Needed, 50,000 times a year: the large wheel of a servo's second reduction gear, which turns round a fixed tower. Heights are from the deck: the tower is 6.2 mm across up to 4 and 4.6 mm up to 5.2, and above it the wheel must grip a hardened pinion's seat, 4.04 mm over its tooth stubs, between 5.25 and 7.3. An 11-tooth pinion, module 0.3 and shift +0.45, drives it between 1.3 and 3.55 from an axis 9 mm away, at 4.45:1. On that same axis a 15.6 mm wheel turns from 0.3 to 1.3, a 6.7 mm pinion from 3.6 up and a 14.5 mm wheel from 7.7 up. Torque is 0.10 N·m at stall and a third of that in normal work, in grease.

The teeth have to be low and the grip high, with a tower between them, so the wheel is shaped like a hat.

The brim has 49 teeth, shift -0.45, 15.03 mm across and 1.5 mm thick, from 1.7 to 3.2. A hub 10 mm across rises to 7.3. It passes the neighbouring pinion by 9 - 5 - 3.36 = 0.64 mm and stays 0.4 mm under the wheel above.

From below, a 7 mm hollow goes up to 5.4. It clears the tower by 0.4 mm a side and 0.2 mm on top, and leaves a 1.5 mm hub wall. The remaining 1.9 mm is bored to 4 mm, where the pinion's hard stubs press in and bite.

That bite and the long turned shape favour brass C360. The tooth force is 0.10 / 0.00735 = 14 N at stall. Brass carries it in normal work; wear under repeated stalls has to be tested.

The model, in build123d:

```python
"""Second wheel. Here z = 0 is the underside of the brim, 1.7 above the deck."""

from math import acos, cos, pi, radians, sin, tan
from typing import NamedTuple
from build123d import *

class Teeth(NamedTuple):
    module: float
    count: int
    shift: float
    backlash: float = 0.015  # comes off each tooth

    @property
    def pitch_d(self):
        return self.module * self.count

    @property
    def tip_d(self):
        return self.module * (self.count + 2 + 2 * self.shift)

    @property
    def root_d(self):
        return self.tip_d - 4.5 * self.module


WHEEL_2 = Teeth(0.3, 49, -0.45, 0.035)
PRESSURE_ANGLE = 20
FACE_1 = 1
FACE_2 = 1.5
FACE_4 = 4
GEAR_GAP, CASE_GAP = 0.4, 0.3  # from a wheel to the next one over it, and to deck and cover
BREAK = 0.1  # edges of the gear blanks
SEAT_2 = 4
HUB_2_D, HOLLOW_2_D = 10, 7
WHEEL_1_Z = CASE_GAP
WHEEL_2_Z = WHEEL_1_Z + FACE_1 + GEAR_GAP
OUTPUT_Z = 3.3
WHEEL_3_Z = OUTPUT_Z + FACE_4 + GEAR_GAP
HUB_2_TOP = WHEEL_3_Z - GEAR_GAP
TOWER_TOP = 5.2
UP = (Align.CENTER, Align.CENTER, Align.MIN)


def level(z):
    return Plane.XY.offset(z)


def tooth_outline(teeth):
    """Involute teeth with rounded roots; one tooth points along +x."""
    alpha = radians(PRESSURE_ANGLE)
    base, tip, root = teeth.pitch_d / 2 * cos(alpha), teeth.tip_d / 2, teeth.root_d / 2
    foot = max(base, root + 0.25 * teeth.module)
    thickness = teeth.module * (pi / 2 + 2 * teeth.shift * tan(alpha)) - teeth.backlash
    radii = [foot + (tip - foot) * k for k in (0, 0.15, 0.5, 1)]
    flank = [(r, thickness / teeth.pitch_d + tan(alpha) - alpha - tan(acos(base / r)) + acos(base / r)) for r in radii]
    step = 2 * pi / teeth.count

    def at(r, a):
        return r * cos(a), r * sin(a)

    with BuildSketch() as outline:
        with BuildLine():
            for k in range(teeth.count):
                rising = [at(r, k * step - half) for r, half in flank]
                falling = [at(r, k * step + half) for r, half in flank]
                Spline(*rising)
                ThreePointArc(rising[-1], at(tip, k * step), falling[-1])
                Spline(*falling)
                ThreePointArc(falling[0], at(root, (k + 0.5) * step), at(foot, (k + 1) * step - flank[0][1]))
        make_face()
    return outline.sketch


def tooth_gaps(teeth, z0, z1):
    """The gaps between the teeth, from z0 to z1."""
    with BuildPart() as gaps:
        with BuildSketch(level(z0)):
            Circle(teeth.tip_d / 2 + 0.2)
            add(tooth_outline(teeth), mode=Mode.SUBTRACT)
        extrude(amount=z1 - z0)
    return gaps.part


class Blank(NamedTuple):
    """A gear blank: its bore, and its steps as (diameter, length) from z = 0 up."""
    teeth: Teeth
    bore: float
    steps: tuple

    @property
    def length(self):
        return sum(length for _, length in self.steps)


WHEEL_2_BLANK = Blank(WHEEL_2, SEAT_2, ((WHEEL_2.tip_d, FACE_2), (HUB_2_D, HUB_2_TOP - WHEEL_2_Z - FACE_2)))
HOLLOW_2_H = TOWER_TOP + 0.2 - WHEEL_2_Z  # clears the tower


def spur_gear(blank):
    """A turned blank with its teeth; on a pinion they run on through the seat as stubs."""
    with BuildPart() as gear:
        z = 0
        for d, length in blank.steps:
            with Locations((0, 0, z)):
                Cylinder(d / 2, length, align=UP)
            z += length
        Hole(blank.bore / 2)
        ends = gear.edges().group_by(Axis.Z)
        chamfer(ends[0].filter_by(GeomType.CIRCLE) + ends[-1].filter_by(GeomType.CIRCLE), BREAK)
        add(tooth_gaps(blank.teeth, 0, blank.length), mode=Mode.SUBTRACT)
    return gear.part


with BuildPart() as wheel:
    add(spur_gear(WHEEL_2_BLANK))
    Cylinder(HOLLOW_2_D / 2, HOLLOW_2_H, align=UP, mode=Mode.SUBTRACT)

result = wheel.part
```
